The front plate and door of a wafer dryer's head stand on two arms. Two posts, 44 apart, carry each arm above a drip tray.
- From the tray's floor to the arm's underside: 60.
- Arm: steel bar 16 wide and 16 high, with a 5.5 hole over each post.
- Tray: 1 mm sheet with a 5.5 hole. Under it, a steel bush in a plastic board offers a flat face 13 across; the post must press on that, not on the plastic.
- Load: 100 N down on the open door's edge, 350 ahead of the front post, plus the door's 33 N at 200. If one arm takes it all, the rear post is lifted with (100 × 350 + 33 × 200) / 44 = 950 N.
- No water may find a way through the post and the tray. Whatever is screwed through the tray is bedded in silicone sealant at assembly.
- Wet with water and dilute peroxide at times.
- 1,200 a year.

950 N of lift is a modest pull for steel, so the neighbours set the diameter: 12 mm stands wholly on the bush's 13 mm face and under the 16 mm arm.

The post is bright 304 bar, faced to 60 mm and tapped M5 at each end on a lathe. Facing matters, because unequal posts would tilt the arm and with it the door. The bar's drawn surface stays as it is.

- **Threads 15 deep:** three diameters give an M5 screw ample hold in stainless steel. The weakest section of the post is π/4 × (12² − 5²) = 93 mm², which 950 N load with 10 MPa. The screw, with 14.2 mm², sees 67 MPa.
- **Blind holes:** about 25 mm of solid bar remain between them. A hole right through would lead drips from the arm down past the tray. They don't close the tray's own 5.5 hole: steel on steel isn't watertight, so the post's foot must be bedded in the sealant all round.
- **0.5 mm chamfers** take the sharp edge off both ends.

CAD program (build123d, mm):

```python
"""Arm post."""

from build123d import *

PITCH = {3: 0.5, 4: 0.7, 5: 0.8, 6: 1, 8: 1.25, 10: 1.5, 12: 1.75}
PIPE_16, PIPE_8, PIPE_4, PIPE_38 = 7.72, 9.73, 13.16, 16.66  # ISO 7-1 ports Rp 1/16, 1/8, 1/4 and 3/8, parallel, in which the fittings' taper threads seal
PITCH.update({PIPE_16: 0.907, PIPE_8: 0.907, PIPE_4: 1.337, PIPE_38: 1.337, 16: 1.5, 20: 1.5, 22: 1, 25: 1.5, 30: 1.5})
CORE = {size: round(size - pitch, 1) for size, pitch in PITCH.items()}  # tap drills
UP = (0, 0, 1)
DOWN = (0, 0, -1)
PP = 12
TRAY_T = 1
TRAY_TOP = PP + TRAY_T
ARM_Z = 73
ARM_POST_D = 12


def at(point, way=UP, x_way=None):
    """The place at point whose z points along way."""
    return Plane(origin=point, x_dir=x_way, z_dir=way).location


def boss(diameter, length, starts=((0, 0, 0),), way=UP, mode=Mode.ADD):
    with Locations(*[at(p, way) for p in starts]):
        Cylinder(diameter / 2, length, align=(Align.CENTER, Align.CENTER, Align.MIN), mode=mode)


def drill(diameter, depth, starts=((0, 0, 0),), way=UP):
    boss(diameter, depth, starts, way, Mode.SUBTRACT)


def tap(size, depth, starts=((0, 0, 0),), way=UP):
    """A blind thread, with its core drilled three pitches deeper."""
    drill(size, depth, starts, way)
    drill(CORE[size], depth + 3 * PITCH[size], starts, way)


diameter = ARM_POST_D
length = ARM_Z - TRAY_TOP
size = 5

with BuildPart() as rod:
    boss(diameter, length)
    chamfer(rod.edges().filter_by(GeomType.CIRCLE), 0.5)
    tap(size, 3 * size)
    tap(size, 3 * size, [(0, 0, length)], DOWN)

result = rod.part
```
